The plate around the lens of a drone's tilting camera. It fills the window of the camera head, locates the camera module and keeps stray light off the lens.

Datum: lens axis, and the outer face of the head's front wall; depth counts inward.

1. Window 13 wide x 12.6 high, in a wall 1.2 thick. The head closes round the plate from left and right; inside it is 15.6 wide and reaches 7.2 above and below the axis.
2. Module: body 8 x 8 x 3, with a lens barrel of 5.6 diameter standing 1.9 in front of it. The barrel's front lies at depth 2.3. The module is supported from behind.
3. Keep 35° free on every side of the lens.
4. A frame outside has an opening of about 12.8 x 12.4, whose upper corner on the craft's right is cut off from 4.0 beside the axis.
5. Dark, no glare. Dry use, handling loads only.
6. 200,000 a year.

The head closes round this plate, so it needs no screws. A flange of 14.8 x 13.6 mm sits behind the window's edge and cannot come out forward, while a 12.8 x 12.3 mm step fills the opening. Black ABS, moulded with the pocket in the core and the lens cone in the cavity, gives the dark surface without paint. Smooth black ABS still shines, so the mould needs a fine spark-eroded texture on the faces that look forward, the hood and the cone.

At the back, a square collar with an 8.1 mm pocket holds the module. The barrel's front rests on the pocket's floor, and the collar overlaps the body by 1 mm, enough to centre it.

The lens hole starts at 2.74 mm on the pocket's floor and opens at 35°. It runs into a rectangular hood that grows from 5.4 x 4.4 to 10.4 x 7.8 mm and is set lower toward its mouth; seen from the middle of the lens, its upper edge still clears 35°. A raised bar above the hood is set off-centre, so it stays clear of the frame's cut corner.

The model, in FreeCAD:

```python
"""Camera face. The dark plate in the head's window; it holds the camera module and has the lens hood.

The origin is on the head's tilt axis: the lens axis lies at X = 0, Z = 0.8, and the outer face of the head's front wall at Y = -8.6.
+Y points inward, +X to the craft's left and +Z up.
"""

import math
import FreeCAD as App
import Part
from FreeCAD import Vector

HEAD_FRONT = -8.6
HEAD_WINDOW = (13, 12.6)
LENS_Z = 0.8
HOOD = ((10.4, 7.8, -1.3), (5.4, 4.4, 0))  # width, height and middle over the lens, at its mouth and at its floor
HEAD_WALL = 1.2
MODULE_SIZE = 8


def contour(x0, x1, z0, z1, r, y):
    """A closed rectangle across the Y axis at y, its corners rounded by r."""
    spots = [Vector(x0, y, z0), Vector(x1, y, z0), Vector(x1, y, z1), Vector(x0, y, z1)]
    ends = []
    for k, p in enumerate(spots):
        a = (p - spots[k - 1]).normalize()
        b = (spots[(k + 1) % 4] - p).normalize()
        middle = p + (b - a) * (r * (1 - math.sqrt(0.5)))
        ends.append((p - a * r, middle, p + b * r))
    edges = []
    for (a, m, b), following in zip(ends, ends[1:] + ends[:1]):
        edges.append(Part.Arc(a, m, b).toShape())
        edges.append(Part.LineSegment(b, following[0]).toShape())
    return Part.Wire(edges)


def centred(w, h, z, r, y):
    return contour(-w / 2, w / 2, z - h / 2, z + h / 2, r, y)


def prism(outline, length):
    """An outline extruded along Y."""
    return Part.Face(outline).extrude(Vector(0, length, 0))


FACE_Y = HEAD_FRONT + HEAD_WALL

w, h = HEAD_WINDOW
face = prism(centred(w + 1.8, h + 1, LENS_Z, 1, FACE_Y + 0.12), 1.08)
window = prism(centred(w - 0.2, h - 0.3, LENS_Z, 1, HEAD_FRONT + 0.4), HEAD_WALL - 0.2)
brow = prism(contour(2.8 - w / 2, w / 2 - 0.9, LENS_Z + 3, LENS_Z + h / 2 - 0.8, 0.8, HEAD_FRONT - 0.3), 0.8)
holder = prism(centred(MODULE_SIZE + 2.3, MODULE_SIZE + 2.3, LENS_Z, 0.5, FACE_Y + 1), 3)
face = face.multiFuse([window, brow, holder]).removeSplitter()

size = MODULE_SIZE + 0.1
module = Part.makeBox(size, 3.9, size, Vector(-size / 2, FACE_Y + 1.1, LENS_Z - size / 2))
hood = Part.makeLoft([centred(wide, high, LENS_Z + up, 0.4, y) for (wide, high, up), y in zip(HOOD, (HEAD_FRONT + 0.4, FACE_Y + 0.15))], True, True)
lens = Part.makeCone(1.3, 1.3 + 1.2 * math.tan(math.radians(35)), 1.2, Vector(0, FACE_Y + 1.2, LENS_Z), Vector(0, -1, 0))
face = face.cut(module).cut(hood).cut(lens)

result = face
Part.show(result)
```
